Carrier for the mains switchgear of a chiller, wired on the bench and then fixed to a shelf where coolant may spill.

Datum: middle of its four fixing holes, on the shelf's top; x across, y along; mm.
- Shelf holes: 4.1, at x ±66, y ±79.
- Contactor 46 × 84 × 60, M4 screws 72 apart; relay 34 × 68 × 40, M4 screws 60 apart; power supply 51 × 78 × 28, M3 threads 55 apart in its underside.
- Cover, fitted last: 86.8 × 217 inside, its top resting 110.8 above the shelf, its sides ending 12 above the shelf and its ends 100 above it, M4 screws at x 0, y ±97. No cable may pass through the cover.
- Two cables arrive from the rear and three from the front, in snap-in grips for 14 mm holes.
- Six earth leads end here, on M4 studs, two at most on each.
- Worst spill: 1.8 L on 0.15 m² of shelf.
- Yearly need: 1,500.

If the whole spill stayed on the shelf it would stand 1.8 L / 0.15 m² = 12 mm deep. So the top plate is raised on folded legs with its underside at 12.5 mm, and the feet turn outwards to reach the rivet holes.

The cables can't pass the cover, so the deck itself has end walls, 84 mm wide and about 97 mm above the plate, with two grip holes in the rear one and three in the front. The sides stay open for wiring. Each wall ends in an 18 mm flange, turned inwards, that supports the cover and holds its screw.

All of this is one piece of 1.5 mm galvanised DX51D, turret punched and bent; bare zinc needs no paint and gives the earth rings clean metal. Clinch nuts take the contactor, relay and cover screws, since 1.5 mm is too thin to tap for M4. The supply is screwed from below through 3.4 mm holes. Four pressed-in studs take the earth leads.

The part in build123d (millimetres):

```python
"""Switchgear deck, drawn where it stands in the chiller: the middle of its fixing holes, on the shelf's top, is at (84, 269, 401). The rear faces -y."""

from build123d import *

RIGHT, LEFT, FORE, AFT, UP, DOWN = (1, 0, 0), (-1, 0, 0), (0, 1, 0), (0, -1, 0), (0, 0, 1), (0, 0, -1)
BOTH = (1, -1)
CUT = Mode.SUBTRACT
DEPTH = 563
SKIN, FRAME, PLATE, PAN = 1.2, 1.5, 2, 3  # sheet: covers, frames, shelf, base; each is bent at a radius of its thickness
DECK = 73
UNDER = DECK - PAN
SIDE_LO = 53
SIDE_HI = 646
FRAME_HALF = 190.5
TAB_X = 108.5
TAB_SCREW_Z = 637
SHELF_Z = 401
CLINCH_HOLE = 5.4
CLIP = 1.2
BAND = 0.8
SWITCHGEAR_X = 84
HOOD_Y = (160, 378)
HOOD_HALF = 44
HOOD_H = 100
GEAR_Z, HOOD_Z = SHELF_Z + 14, SHELF_Z + 12  # the switchgear stands on a deck, clear of anything spilt on the shelf
GEAR_Y, GEAR_RIM = (HOOD_Y[0] + 2, HOOD_Y[1] - 2), 18  # the deck's end walls, and their flanges under the hood
BUSH_HOLE = 14
BUSH_Z = (464, 490)
TIE_HOLE = 4.8
TUBE_PITCH = 28
LEVELS = 10
COIL_Z = 222
COIL_HALF = 149
COIL_DEPTH = 64
COIL_Y = DEPTH - FRAME - COIL_DEPTH / 2
COIL_BACK = COIL_Y - COIL_DEPTH / 2
LEVEL_Z = [COIL_Z + (LEVELS - 1) * TUBE_PITCH / 2 - k * TUBE_PITCH for k in range(LEVELS)]
LINE = (7.94, 0.7)
HEADER = (22.22, 1.1)
SOCKET = 8
NIPPLE = 40
SHROUD_Y = 452
FAN_HOLES = 240
FAN_FLANGE = 3
LOOP_X = COIL_HALF + SKIN + CLIP + LINE[0] / 2
RISER_Y = 466
HOT_TEE_Z = 170
BYPASS_TOP = 320
BYPASS_Y = 365
HANGER_AT = 60
WATER_Y = 86
GAS_Y = 128
LOW_Z = 162
EVAPORATOR_MOUTH = -110
JOINT = NIPPLE - 2 * SOCKET  # bare tube between two sockets: room for a wet rag, a cutter or a clip
TEE_L = 30
EXPANSION_L = 56
TEE_X = EVAPORATOR_MOUTH + JOINT + TEE_L / 2
EXPANSION_X = TEE_X + JOINT + (TEE_L + EXPANSION_L) / 2
DRIER_X = 170
DRIER_Y = 312
DRIER_Z = LEVEL_Z[-1]
DRIER_D = 44
VALVE_STAND_X, CLIP_REACH = (EXPANSION_X + (EXPANSION_L + JOINT) / 2, 132), 12
STAND_X = 65
FOAM = 5


def at(point, axis=UP, x_dir=None):
    """The place whose z axis is axis."""
    return Location(Plane(point, x_dir=x_dir or (FORE if axis[0] else RIGHT), z_dir=axis))


def holes(places, d):
    """Holes through the sheets that lie under fasteners."""
    with Locations(*[place * Pos(0, 0, -2) for place in places]):
        Cylinder(d / 2, 9, mode=CUT)


def behind(places, depth):
    """The far face of what fasteners pass through, with z away from their heads."""
    return [place * at((0, 0, -depth), DOWN) for place in places]


def bent(axis, points, t, span, radius=None):
    """Sheet folded along a middle line, over a span along the axis."""
    plane = {RIGHT: Plane.YZ, FORE: Plane.XZ, UP: Plane.XY}[axis]
    with BuildPart() as sheet:
        with BuildSketch(Plane(Vector(axis) * min(span), plane.x_dir, plane.z_dir)):
            with BuildLine():
                FilletPolyline(*points, radius=radius or 1.5 * t)
            trace(line_width=t)
        extrude(amount=max(span) - min(span), dir=axis)
    return sheet.part


def mirrored(points):
    return [(-a, b) for a, b in points[::-1]] + points


OTHER_SIDE = Pos(0, DEPTH) * Rot(0, 0, 180)
GRILLE_SCREWS = [at((s * x, 0, z), AFT) for x, z in ((TAB_X, 606.5), (127, 424.5), (176.3, 337.5), (176.3, 110)) for s in BOTH]
TOP_SCREWS = [at((s * TAB_X, 0, TAB_SCREW_Z), AFT) for s in BOTH]
SIDE_TOP_SCREWS = [at((s * 178, y, SIDE_HI)) for y in (14, DEPTH - 14) for s in BOTH]
SIDE_FOOT_SCREWS = [at((s * 198, y, SIDE_LO), DOWN) for s in BOTH for y in (100, DEPTH - 100)]
COIL_SCREWS = [at((s * 163, DEPTH, COIL_Z + k * 4 * TUBE_PITCH), FORE) for s in BOTH for k in BOTH]
SHROUD_SCREWS = [at((s * 163, COIL_BACK - SKIN, COIL_Z + k * 4 * TUBE_PITCH), AFT) for s in BOTH for k in BOTH]
TRIM_SCREWS = [at((x, DEPTH - FRAME, z), AFT) for x in (28, 84) for z in (420, 631)]
FAN_SCREWS = [at((a * FAN_HOLES / 2, SHROUD_Y - FAN_FLANGE, COIL_Z + b * FAN_HOLES / 2), AFT) for a in BOTH for b in BOTH]
CONTACTOR, RELAY, PSU = [Pos(x, y, GEAR_Z) for x, y in ((101, 224), (60, 258), (98, 334))]
HOOD_SCREWS = [Pos(SWITCHGEAR_X, y + s * 10, HOOD_Z + HOOD_H) for y, s in zip(GEAR_Y, BOTH)]
CONTACTOR_SCREWS = [unit * Pos(0, s * reach, 2) for unit, reach in ((CONTACTOR, 36), (RELAY, 30)) for s in BOTH]
SUPPLY_SCREWS = [PSU * at((0, s * 27.5, -FRAME), DOWN) for s in BOTH]
BALL_STUDS = [at((s * 180, DEPTH, z), FORE) for s in BOTH for z in (140, 355)]
STAND_Y = WATER_Y + HEADER[0] / 2 + FOAM + BAND - 0.3
CLIP_SCREW, DRIER_SCREW = at((STAND_X, STAND_Y - BAND, LOW_Z - 28), AFT), at((DRIER_X - 32, DRIER_Y + 14, DRIER_Z - DRIER_D / 2), UP, AFT)
BYPASS_WAY = Vector(LOOP_X - TEE_X, BYPASS_Y - GAS_Y).normalized()
HANGER = at(Vector(TEE_X, GAS_Y, BYPASS_TOP) + BYPASS_WAY * HANGER_AT, UP, tuple(BYPASS_WAY))
HANGER_SCREW = at((0, -CLIP_REACH, LINE[0] / 2), DOWN, LEFT)
PIPE_SCREWS = [*[at((x, GAS_Y + CLIP_REACH, LOW_Z - LINE[0] / 2), UP, LEFT) for x in VALVE_STAND_X], at((LOOP_X - LINE[0] / 2, RISER_Y + CLIP_REACH, HOT_TEE_Z + 30), RIGHT, UP),
               HANGER * HANGER_SCREW]
LOOM_SCREWS = [at((x, DEPTH - FRAME - CLIP, z), AFT, way) for x, z, way in ((45, 565, RIGHT), (96, 455, UP))]
DECK_RIVETS = [at((SWITCHGEAR_X + s * (HOOD_HALF + 22), y, SHELF_Z + FRAME)) for s in BOTH for y in (HOOD_Y[0] + 30, HOOD_Y[1] - 30)]
BUSHES = [*[at((x, GEAR_Y[0] - FRAME / 2, BUSH_Z[1]), AFT) for x in (60, 101)],  # mains, compressor; pump, fan, loom
          *[at((x, GEAR_Y[1] + FRAME / 2, BUSH_Z[row]), FORE) for x, row in ((57, 1), (57, 0), (92, 0))]]
TIE_MOUNTS = {  # sheet and place; the wires lie along its x
    **{name: ("Shelf-1", at((x, y, SHELF_Z - PLATE), DOWN, way)) for name, x, y, way in (
        ("trunk 1", 92, 448, FORE), ("trunk 2", 100, 315, FORE), ("trunk 3", 112, 190, FORE), ("high 1", 176, 335, FORE), ("low 1", -15, 280, LEFT), ("low 2", -155, 265, LEFT),
        ("cord 1", -95, 242, LEFT), ("cord 2", 0, 242, LEFT))},
    **{name: ("Shelf-1", at((x, y, SHELF_Z), UP, FORE)) for name, x, y in (("branch", 92, 465), ("earth", 62, 470), ("probe 1", -145, 200), ("probe 2", -145, 335), ("probe 3", -145, 470))},
    **{name: ("Front frame-1", at((x, DEPTH - FRAME, z), AFT, way)) for name, x, z, way in (("probe 4", -120, 490, UP), ("probe 5", -110, 595, RIGHT))}}
CLINCHED = {"Base-1": behind(SIDE_FOOT_SCREWS, SKIN + PAN) + behind([DRIER_SCREW], DRIER_SCREW.position.Z - UNDER),  # the nuts that are pressed into each sheet
            "Rear frame-1": behind(GRILLE_SCREWS + TOP_SCREWS + SIDE_TOP_SCREWS[:2], SKIN + FRAME),
            "Front frame-1": behind(SIDE_TOP_SCREWS[2:], SKIN + FRAME) + behind(BALL_STUDS, FRAME) + behind(LOOM_SCREWS, CLIP + FRAME),
            "Trim-1": behind(TRIM_SCREWS, FRAME + SKIN),
            "End plate-1": behind(COIL_SCREWS[:2], FRAME + SKIN) + behind(SHROUD_SCREWS[:2], 2 * SKIN),
            "End plate-2": behind(COIL_SCREWS[2:], FRAME + SKIN) + behind(SHROUD_SCREWS[2:], 2 * SKIN),
            "Switchgear deck-1": behind(CONTACTOR_SCREWS, 2 + FRAME) + behind(HOOD_SCREWS, SKIN + FRAME),
            "Shroud-1": behind(FAN_SCREWS, FAN_FLANGE + SKIN) + behind(PIPE_SCREWS[2:3], CLIP + SKIN),
            **{f"Valve stand-{k}": behind([screw], CLIP + FRAME) for k, screw in enumerate(PIPE_SCREWS[:2], 1)},
            "Header stand-1": behind([CLIP_SCREW], BAND + FRAME),
            "Pipe hanger-1": behind(PIPE_SCREWS[3:], CLIP + FRAME)}
EARTHED = {  # sheet, stud, thickness, the angle of each ring: two at most, and the inlet's alone
    **{name: ("Rear frame-1", at((FRAME_HALF, 22, z), LEFT), FRAME, turns) for name, z, turns in (("inlet", 450, [0]), ("rear high", 560, [15, -45]), ("rear low", 355, [0]))},
    "base": ("Base-1", Pos(150, 160, UNDER), PAN, [-90]),
    **{name: ("Switchgear deck-1", Pos(x, y, GEAR_Z - FRAME), FRAME, turns) for name, x, y, turns in (("feed", 58, 188, [110, 60]), ("supply", 56, 316, [-90]), ("motors", 58, 352, [-115, -65]))},
    "deck wall": ("Switchgear deck-1", at((SWITCHGEAR_X, GEAR_Y[1] - FRAME / 2, 444), FORE), FRAME, [80]),
    **{name: ("Front frame-1", at((56, DEPTH, z), AFT), FRAME, [turn]) for name, z, turn in (("front low", 460, -90), ("front high", 615, 0))},
    "front left": ("Front frame-1", at((-FRAME_HALF, DEPTH - 22, 590), RIGHT), FRAME, [180]),
    "top": ("Top cover-1", at((60, DEPTH, 654), AFT), SKIN, [180]),
    "right": ("Side panel-1", at((185, 100, SIDE_HI), DOWN), SKIN, [-90]), "left": ("Side panel-2", OTHER_SIDE * at((185, 100, SIDE_HI), DOWN), SKIN, [-90])}


def insert_holes(sheet):
    """Holes for a sheet's clinch nuts, earth studs and tie mounts."""
    for place in CLINCHED.get(sheet, []):
        holes([place], CLINCH_HOLE)
    for name, place, t, _ in EARTHED.values():
        if name == sheet:
            holes([place * Pos(0, 0, t)], 4)
    for name, place in TIE_MOUNTS.values():
        if name == sheet:
            holes([place], TIE_HOLE)


top, foot, wall, rim = GEAR_Z - FRAME / 2, SHELF_Z + FRAME / 2, HOOD_HALF - 3, HOOD_Z + HOOD_H - SKIN - FRAME / 2
neck, wide = wall - 3 * FRAME, HOOD_HALF - 2
with BuildPart() as deck:
    with Locations((SWITCHGEAR_X, 0, 0)):
        add(bent(FORE, mirrored([(wall, top), (wall, foot), (HOOD_HALF + 28, foot)]), FRAME, (GEAR_Y[0] + 3 * FRAME, GEAR_Y[1] - 3 * FRAME)))
        for y, s in zip(GEAR_Y, BOTH):
            add(bent(RIGHT, [(y + s * GEAR_RIM, top), (y, top), (y, rim - GEAR_RIM)], FRAME, (-neck, neck)))
            add(bent(RIGHT, [(y, top + 3 * FRAME), (y, rim), (y + s * GEAR_RIM, rim)], FRAME, (-wide, wide)))
    holes(DECK_RIVETS, 4.1)
    holes(SUPPLY_SCREWS, 3.4)
    holes(BUSHES, BUSH_HOLE)
    insert_holes("Switchgear deck-1")

result = deck.part
```
